- Contact on a driverless truck's flank that a floor charger's sprung contact presses against whenever the truck docks, many times a day.
- Carries 60 A at 48 V.
- Mounted on an insulating block with a face of 296 × 158 mm. Two such contacts lie horizontally, each centred 43 mm above or below the block's middle. Each lies in a pocket 2 mm deep, with 0.3 mm of play all round, which keeps it from turning. A Ø12 switch sits between them, in the middle.
- Behind its centre ends a copper post, Ø13, with an M6 thread. The current leaves there, so the two must be clamped metal to metal.
- The charger's contact may land up to 100 mm to either side of the centre and 15 mm above or below it, and it slides a little as it lands.
- Nothing may stand out that could catch it.
- Indoor air with some dust; 600 a year.

Landing scatter sets the size: ±100 by ±15 mm fits on a strip of 253 × 40 mm with a margin all round. Two such strips still leave 46 mm between them for the switch and for insulation.

Copper 4.76 mm thick gives a section of 190 mm², so 60 A means only 0.3 A/mm² and heating doesn't matter. The thickness comes from the screw. An M6 countersunk head needs a cone 3.4 mm deep, which leaves 1.3 mm of copper beneath it to clamp against the post. One central screw both holds the strip and makes the electrical joint, and its head lies flush, so the sliding contact meets nothing there.

The strip's own rim matters too. It stands 2.76 mm out of the block, and a contact that lands 15 mm high or low is centred only 5 mm from it, so it can overhang the edge and would catch on a square one as it slides. The front edge is therefore rounded to 1 mm all round, which still leaves a flat face of 251 × 38 mm for the landing scatter.

The strip is cut from sheet with 5 mm corner radii, rounded along its front edge, countersunk and plated with 10 µm of nickel. Bare copper would tarnish in the air, and the contact resistance would rise.

The part in FreeCAD (millimetres):

```python
"""Charging strip, drawn lying on its back.

The origin is the middle of its back; on the truck, z points out from the flank and y points up.
"""

import FreeCAD as App
import Part
from FreeCAD import Vector

T5 = 4.76
CLEAR = {3: 3.4, 4: 4.5, 5: 5.5, 6: 6.6, 8: 9, 10: 11, 12: 13.5, 16: 17.5}
SUNK_HEAD = 2.24  # ISO 10642, in diameters

STRIP_SIZE = (253, 40)
CORNER_R = 5
RIM_R = 1  # of the front edge, so that the sliding contact can't catch on it


def countersink(point, size, depth):
    """A cutter for a countersunk screw that goes in along -z at the point."""
    sink = (SUNK_HEAD * size - CLEAR[size]) / 2
    hole = Part.makeCylinder(CLEAR[size] / 2, depth, point - Vector(0, 0, depth))
    head = Part.makeCone(CLEAR[size] / 2, SUNK_HEAD * size / 2, sink, point - Vector(0, 0, sink))
    return hole.fuse(head)


w, h = STRIP_SIZE
strip = Part.makeBox(w, h, T5, Vector(-w / 2, -h / 2, 0))
strip = strip.makeFillet(CORNER_R, [e for e in strip.Edges if e.BoundBox.ZLength > T5 / 2])
strip = strip.makeFillet(RIM_R, [e for e in strip.Edges if e.CenterOfMass.z > T5 - 0.01])
strip = strip.cut(countersink(Vector(0, 0, T5), 6, T5))

result = strip
Part.show(result)
```
